The flat upper panel on each long side of the gazebo needs a support halfway up, or it would sag between ring and ridge. The roof slopes at 25°.

This support runs level between two hips. At each end a flat steel tab, already lying along the hip's side, is to be welded on. Take the middle of the support's axis as datum, 10 mm below the panel's underside. The tabs' faces cross the axis at ±715 mm and stand at 45° to it. For each millimetre up the slope they come 0.91 mm closer to the middle, and for each millimetre out towards the panel they move 0.42 mm further away. Each tab has a 4 mm vent hole within 3 mm of the axis.

It carries a strip of roof 346 mm wide in plan, under 0.5 kPa of snow. The panel only rests on it. Outdoors, under cover. 4,000 a year.

The strip brings 0.346 × 1.43 × 500 = 247 N, so the bending moment is 247 × 1.43 / 8 = 44 N·m. Snow acts straight down while the tube leans at 25°, so it bends about both axes, and the stresses add up to those of 44 × (cos 25° + sin 25°) = 59 N·m.

A 20 × 20 × 1.5 mm square tube has a modulus of about 583 mm³, which gives 100 MPa against the 235 MPa yield of S235. Being square, it is equally strong both ways, and its flat top supports the panel with its axis 10 mm below.

The ends are sawn to the tabs' faces. In the tube's own axes that is a compound cut, but it is a plain 45° to the length, so a mitre saw does it once the tube is turned. The tube measures 1,430 mm along its axis.

Nothing is bolted to it, so it has no holes. It is powder-coated after its tabs are welded on, and their holes vent it in the oven.

CAD program (CadQuery, mm):

```python
"""Upper purlin long."""

from math import cos, radians, sin, sqrt
import cadquery as cq

LENGTH, WIDTH = 4250, 3650
PITCH = 25
EAVE_R = 1935
SMOOTH_W = 15
UPPER_PURLIN_V = 1650
HIP_TUBE = (30, 30, 1.5)
RAFTER_TUBE = (40, 20, 1.5)
RAIL_TUBE = (20, 20, 1.5)
TAB_T = 4
RIDGE = (LENGTH - WIDTH) / 2
SIN, COS = sin(radians(PITCH)), cos(radians(PITCH))
HIP_HALF = HIP_TUBE[0] / 2
RAFTER_H = RAFTER_TUBE[1]
EXTRA = {"long": RIDGE, "short": 0}
HANDS = {-1: "left", 1: "right"}


def reach(v, w=0, gap=0):
    """Half the width of a short slope at v and w, to a gap beside the hip."""
    return EAVE_R - v * COS + w * SIN - gap * sqrt(2)


def tube(plane, size, length):
    w, h, wall = size
    outer = plane.rect(w, h).extrude(length).edges("|X").fillet(2 * wall)
    bore = (
        plane.rect(w - 2 * wall, h - 2 * wall)
        .extrude(length)
        .edges("|X")
        .fillet(wall)
    )
    return outer.cut(bore)


def mitre(x, hand):
    """The waste beyond the end of a purlin, cut to the side of the hip."""
    plane = cq.Plane(origin=(x, 0, 0), normal=(hand, COS, -SIN))
    return cq.Workplane(plane).rect(100, 100).extrude(100)


size = "long"

half = EXTRA[size] + reach(UPPER_PURLIN_V, SMOOTH_W - RAFTER_H / 2, HIP_HALF + TAB_T)
part = tube(
    cq.Workplane("YZ", origin=(-half - RAIL_TUBE[0], 0, 0)),
    RAIL_TUBE,
    2 * (half + RAIL_TUBE[0]),
)
for hand in HANDS:
    part = part.cut(mitre(hand * half, hand))

result = part
```
